Before a sprayer's tank is opened, a small lever on its cap lets off the pressure, at most 20 mbar. Heights are from the flat at the cap's middle, and angles from the lever's shut position. The flat is 2.5 mm thick, with a 6.5 mm hole at its centre and a 2 mm bleed hole at 9.5 mm radius, 60 degrees on. Under the flat an O-ring 6 x 1.5, squeezed to 1.2 mm by a screw and a 9 mm washer, seals the centre hole round the lever's stem and draws the lever down. Three stops, 16 degrees wide and 1.6 mm high, stand between 13.2 and 16 mm radius, centred at 30, 150 and 270 degrees. Round the flat the cap is dished; from 58 mm radius its roof is 4 mm up. Two ridges on that roof, at 7 and 53 degrees and 68 to 76 mm radius, rise to 5.8 mm. The lever turns 60 degrees, must click at both ends, stay inside 88 mm radius and work with wet gloves. One per tank, 1,000 a year.

Stop, click, valve and handle can all be one moulding, if the arm itself is the spring. PA6-GF30 is stiff enough for a handle and bends a little without tiring.

The arm is 12 mm wide, 2.8 mm thick and reaches 82 mm from the centre. Its underside runs 5 mm up, so each ridge lifts it by 0.8 mm. Over 57 mm of free length that strains the plastic by only 0.1%.

The hub is a hollow 30 mm disc that rides on three 5.8 mm pads. In the shut position one pad covers the bleed hole; after 60 degrees the hole lies open between two pads. Three notches in the hub's rim span 76 degrees, which is the turn plus a stop's width, so their ends meet the stops. They also let the air out.

A 6 mm stem goes down through the cap and has a core hole for a screw that holds it from below.

The part in build123d (millimetres):

```python
"""Vent lever. z counts from the seat of the tank's filler neck, so the cap's flat lies at z = 47; x runs along the arm."""

import math
from build123d import *

UP = (Align.CENTER, Align.CENTER, Align.MIN)
Z = Vector(0, 0, 1)


def tan(degrees):
    return math.tan(math.radians(degrees))


def oblong(x0, x1, y0, y1):
    return [(x0, y0), (x1, y0), (x1, y1), (x0, y1)]


NECK_TOP = 46
GASKET = (120, 129.5, 3)  # bore, outside, thickness
CAP_WALL = 2.5
CAP_SEAT = NECK_TOP + GASKET[2] - 0.5  # it squeezes the gasket by a sixth
CAP_TOP = CAP_SEAT + CAP_WALL
CAP_HUB = 47
VENT_STEM = 6
VENT_REACH = 82
VENT_LEVER_W = 12
VENT_HOLE_R = 9.5
VENT_PAD = 5.8
VENT_TURN = 60
VENT_STOP = 16
VENT_ARM_T = 2.8
VENT_SEAL_T = 1.2


def neighbours(points):
    return zip([points[-1], *points[:-1]], points, [*points[1:], points[0]])


def anticlockwise(points):
    return list(points) if sum(p[0] * q[1] - p[1] * q[0] for _, p, q in neighbours(points)) > 0 else list(points)[::-1]


def inset(points, by):
    """The outline with every side moved inward."""
    out = []
    for a, p, b in neighbours([Vector(*p) for p in anticlockwise(points)]):
        m, n = Z.cross((p - a).normalized()), Z.cross((b - p).normalized())
        q = p + (m + n) * (by / (1 + m.dot(n)))
        out.append((q.X, q.Y))
    return out


def outline(points, radius=0, by=0, z=0, hollows=False):
    """A face at height z with rounded outer corners, moved inward by so much; hollows: the inner corners too."""
    corners = inset(points, by)
    with BuildSketch(mode=Mode.PRIVATE) as sketch:
        Polygon(*corners, align=None)
        for outer, size in ((True, radius and max(radius - by, 0.8)), (False, hollows and radius + by)):
            spots = [Vector(*p) for a, p, b in neighbours(corners) if ((p[0] - a[0]) * (b[1] - p[1]) > (p[1] - a[1]) * (b[0] - p[0])) == outer]
            if size and spots:
                fillet([v for v in sketch.vertices() if any((Vector(v) - p).length < 1e-4 for p in spots)], size)
    return Pos(0, 0, z) * sketch.face()


def drafted(points, z0, z1, draft, radius=0, by=0, mode=Mode.ADD, hollows=False):
    """Adds a prism that narrows from z0 to z1."""
    loft([outline(points, radius, by, z0, hollows), outline(points, radius, by + abs(z1 - z0) * tan(draft), z1, hollows)], ruled=True, mode=mode)


def spun(profile, mode=Mode.ADD):
    """Adds the solid of revolution about z of a profile of (radius, z)."""
    revolve(Plane.XZ * outline(profile), Axis.Z, mode=mode)


def post(d, z0, z1, draft=1, mode=Mode.ADD):
    """Adds a round boss at each active location, d across at z1 and wider toward z0."""
    wide, high = d / 2 + abs(z1 - z0) * tan(draft), abs(z1 - z0)
    with Locations((0, 0, min(z0, z1))):
        Cone(*((wide, d / 2) if z1 > z0 else (d / 2, wide)), high, align=UP, mode=mode)


def rod(d, z0, z1, mode=Mode.ADD):
    with Locations((0, 0, min(z0, z1))):
        Cylinder(d / 2, abs(z1 - z0), align=UP, mode=mode)


def sector(radii, start, end, z0, z1, mode=Mode.ADD):
    revolve(Rot(0, 0, start) * (Plane.XZ * outline(oblong(*radii, z0, z1))), Axis.Z, end - start, mode=mode)


VENT_TOP, VENT_PARTING, VENT_FOOT = CAP_TOP + 4, CAP_TOP + 1, CAP_HUB - CAP_WALL - VENT_SEAL_T

with BuildPart() as lever:
    spun([(0, CAP_HUB), (14.8, CAP_HUB), (15, VENT_PARTING), (14.6, VENT_TOP), (0, VENT_TOP)])
    drafted(oblong(0, VENT_REACH, -VENT_LEVER_W / 2, VENT_LEVER_W / 2), VENT_PARTING, VENT_PARTING + VENT_ARM_T, 3, 3)
    post(25, CAP_HUB, VENT_TOP - 2.5, 2, Mode.SUBTRACT)
    post(VENT_STEM, VENT_TOP - 1, VENT_FOOT, 1)
    rod(2.3, VENT_FOOT, VENT_TOP - 2, Mode.SUBTRACT)
    with PolarLocations(VENT_HOLE_R + 0.4, 3, VENT_TURN):  # pads that it rides on; one shuts the bleed hole
        post(VENT_PAD, VENT_TOP - 1, CAP_HUB, 1)
    for middle in range(0, 360, 120):  # notches that let the air out, and whose ends meet the stops
        sector((11, 17), middle - (VENT_TURN + VENT_STOP) / 2, middle + (VENT_TURN + VENT_STOP) / 2, CAP_HUB - 1, CAP_HUB + 2, Mode.SUBTRACT)

result = lever.part
```
